A box under busway is locked by a fixed 12.7 mm stud hanging from the track's 56 mm slot. This part joins the box to that stud. All sizes are from the stud's axis at the busway's underside.

The box's side wall is 30 mm to the left and takes three 4.8 mm rivets, 23.5 mm down, one level with the stud and one 26 mm to each side. The box turns about a vertical axis 129 mm to the left and arrives moving rearward through its last degrees. The part must gather the stud, and the stud must stop it at home. A nut on a 27 mm washer then clamps the part up against both slot lips with 1.5 kN, sometimes more if an installer overdoes it. Indoors, 3,000 a year.

The part bridges a 56 mm slot with the nut pulling in the middle, so bending decides the material: S355, 3.04 mm thick. I estimate about 200 MPa at 1.5 kN, to be tested; heavy overtightening would dish it. It is laser cut, bent once on a 6 mm inside radius and zinc plated.

At 78 mm wide it rests 11 mm on each lip. The top runs 27 mm past the stud, and a 35 mm leg lies on the box wall. The rivet holes are 5.3 mm, to allow for the scatter of the bend.

The slot for the stud opens to the rear, because the part arrives moving that way. It is 13.5 mm wide at its closed end and flares by 6 degrees on each side. It leans 8.8 degrees toward the turning axis, along the chord of the stud's path. The round end meets the stud when the box is home.

CAD program (CadQuery, mm):

```python
"""Mounting tab. Origin: on the bolt's axis, in the face that meets the busway."""

from math import asin, degrees, radians, tan
import cadquery as cq

PLATE = 3.04  # 11 gauge
RIVET_CLEAR = 5.3  # holes under the rivets' heads, for the scatter of the bend
BOX_W = 156
PADDLE_X = -21
SPRING_T = 0.46
BOLT_X, TAB_END, TAB_W, TAB_R = 108, 135, 78, 2
TAB_BEND = 6  # the tightest bend that S355 bears
TAB_LEG, TAB_RIVET_Z, TAB_RIVET_Y = 35, -23, (-26, 0, 26)
TAB_SLOT, TAB_SLOT_TAPER = 13.5, 6  # opens to the rear, so that the tab swings onto the stud
TAB_SLOT_ANGLE = 90 + degrees(asin(TAB_W / 2 / (BOLT_X - PADDLE_X))) / 2  # the chord of the stud's arc about the box's turning axis, 129 mm to the left of the bolt's
STUD_D = 12.7


def tab_slot():
    """Tapered, to gather the stud; its round end meets the stud when the box is home."""
    mouth = TAB_SLOT / 2 + TAB_W * tan(radians(TAB_SLOT_TAPER))
    return (
        cq.Workplane("XY", origin=(0, (TAB_SLOT - STUD_D) / 2 - 0.05, 0))
        .transformed(rotate=(0, 0, TAB_SLOT_ANGLE))
        .moveTo(0, TAB_SLOT / 2)
        .threePointArc((-TAB_SLOT / 2, 0), (0, -TAB_SLOT / 2))
        .lineTo(TAB_W, -mouth)
        .lineTo(TAB_W, mouth)
        .close()
        .extrude(-PLATE)
    )


leg = BOX_W / 2 - BOLT_X + PLATE / 2
outer, inner = leg - PLATE / 2, leg + PLATE / 2
end = TAB_END - BOLT_X

tab = (
    cq.Workplane("XZ")
    .polyline([(outer, -TAB_LEG), (inner, -TAB_LEG), (inner, -PLATE), (end, -PLATE), (end, 0), (outer, 0)])
    .close()
    .extrude(TAB_W / 2, both=True)
)
tab = tab.edges(cq.selectors.NearestToPointSelector((inner, 0, -PLATE))).fillet(TAB_BEND)
tab = tab.edges("|Y and <X and >Z").fillet(TAB_BEND + PLATE)
tab = tab.edges("(|Z and >X) or (|X and <Z)").fillet(TAB_R)
tab = tab.cut(tab_slot())

rivet_holes = (
    cq.Workplane("YZ", origin=(leg, 0, TAB_RIVET_Z - SPRING_T))
    .pushPoints([(y, 0) for y in TAB_RIVET_Y])
    .circle(RIVET_CLEAR / 2)
    .extrude(PLATE, both=True)
)
tab = tab.cut(rivet_holes)

result = tab
```
